We need a small bracket that holds a vertical cable tube on the lifting frame of a packaging machine. The tube guides the pump's cable and rises and falls with the frame.

Take the rear face of the frame's steel cross beam as datum. The beam is a 40 x 30 mm tube, 30 mm high, with 4 mm corner radii, so 22 mm of that face is flat. The tube's axis is vertical and 52 mm behind the face. The tube is 12 mm in diameter, with an M12 x 1 thread over its top 20 mm. It is held by two nuts, 18 mm across flats and 6 mm thick, one above and one below the bracket.

Reckon with a 50 N tug on the cable, up or down. The frame is painted as a whole, and the room is damp. 800 a year.

A flat plate standing out from the beam does the job. It is S235, like the beam, so it can be welded on and painted with the frame. It is laser-cut and needs no bend.

The plate is 3 mm thick and 30 mm wide. With two 6 mm nuts that uses 15 of the 20 mm of thread. The 12.5 mm hole lets the M12 thread through with 0.5 mm to spare. The nuts measure about 21 mm over their corners, so 30 mm seats them fully.

A 50 N tug at 52 mm gives 2600 N mm at the weld. The section modulus is 30 x 3² / 6 = 45 mm³, so the stress is 58 MPa, a quarter of the steel's yield.

The plate runs 15 mm past the tube's axis and ends in 8 mm corner radii, so nothing sharp meets a hand or the cable.

CAD program (build123d, mm):

```python
"""Conduit lug. The origin is on the tube's axis, at the plate's underside; the beam's rear face is at y = -52."""

from build123d import *

BEAM_W = 40
CONDUIT = (115, 72)


def level(z):
    return Plane.XY.offset(z)


def outline(plane, points):
    """A closed outline through (u, v), or (u, v, corner radius)."""
    with BuildSketch(plane) as sketch:
        Polygon(*[p[:2] for p in points], align=None)
        for p in points:
            if len(p) > 2:
                fillet(sketch.vertices().sort_by_distance((*p[:2], 0))[0], p[2])
    return sketch.sketch


def circles(plane, spots, d):
    with BuildSketch(plane) as sketch:
        with Locations(*spots):
            Circle(d / 2)
    return sketch.sketch


def cut(sketch, depth):
    """Cuts into the face that the sketch lies on."""
    extrude(sketch, amount=-depth, mode=Mode.SUBTRACT)


def drill(plane, spots, d, depth):
    cut(circles(plane, spots, d), depth)


with BuildPart() as part:
    root = BEAM_W / 2 - CONDUIT[1]
    extrude(outline(level(0), [(-15, root), (15, root), (15, 15, 8), (-15, 15, 8)]), amount=3)
    drill(level(3), [(0, 0)], 12.5, 3)

result = part.part
```
